- One design serves three places on a sliding safety shutter: one peg is pushed by a door's arm, and two hold the ends of the return spring.
- Each screws into an M8 thread through laminate 9.53 mm thick. Nothing may stand out on the far side, which at one of the places is a sliding face.
- Distances are from the laminate's face, along the peg.
- Pushed peg: passes a slot 17.9 mm wide. The arm bears on it from 30 to 39.5 mm, with up to 60 N sideways.
- Spring pegs: the hooks lie at 10.5 mm on the shutter and at 20 mm on the fixed deck, so that the spring runs level. The hooks are of 1.6 mm wire, 10.8 mm inside, and mustn't slip off the peg. Pull: 29 to 60 N.
- Ventilated outdoor cabinet, sometimes damp.
- Yearly need: 360.

Making one peg for all three places gives a single turned part at 360 a year. It is steel, zinc plated against damp.

- **Body:** 15.875 mm passes the slot with 1 mm on each side. At 44 mm long it reaches 4.5 mm past the arm.
- **Neck:** 10 mm in diameter, from 7 to 24 mm. It takes the hook at either height, and its shoulders stop the hook from leaving the peg.
- **Thread:** 9 mm long in 9.53 mm laminate, so its end stays 0.5 mm below the sliding face. A relief groove, 6 mm in diameter, lets the shoulder seat flat on the laminate.

The groove is the weakest section. The arm's push acts 37.3 mm from the groove's far end. Even with no help from the shoulder, that gives 60 × 37.3 / 21.2 = 106 MPa, against 235 MPa at yield.

The model, in CadQuery:

```python
"""Shutter peg."""

import cadquery as cq

SHOULDER_THREAD = 9
SHUTTER_PEG = (15.875, 44)
SHUTTER_NECK = (10, 7, 24)
PEG_RELIEF = (6, 2.5)

(d, long), (neck, low, high), (root, relief) = SHUTTER_PEG, SHUTTER_NECK, PEG_RELIEF

result = (
    cq.Workplane("XZ")
    .polyline([(0, -SHOULDER_THREAD), (4, -SHOULDER_THREAD), (4, -relief), (root / 2, -relief), (root / 2, 0),
               (d / 2, 0), (d / 2, low), (neck / 2, low), (neck / 2, high), (d / 2, high), (d / 2, long), (0, long)])
    .close()
    .revolve(360, (0, 0, 0), (0, 1, 0))
    .faces("<Z").edges().chamfer(0.8)
    .faces(">Z").edges().chamfer(1)
)
```
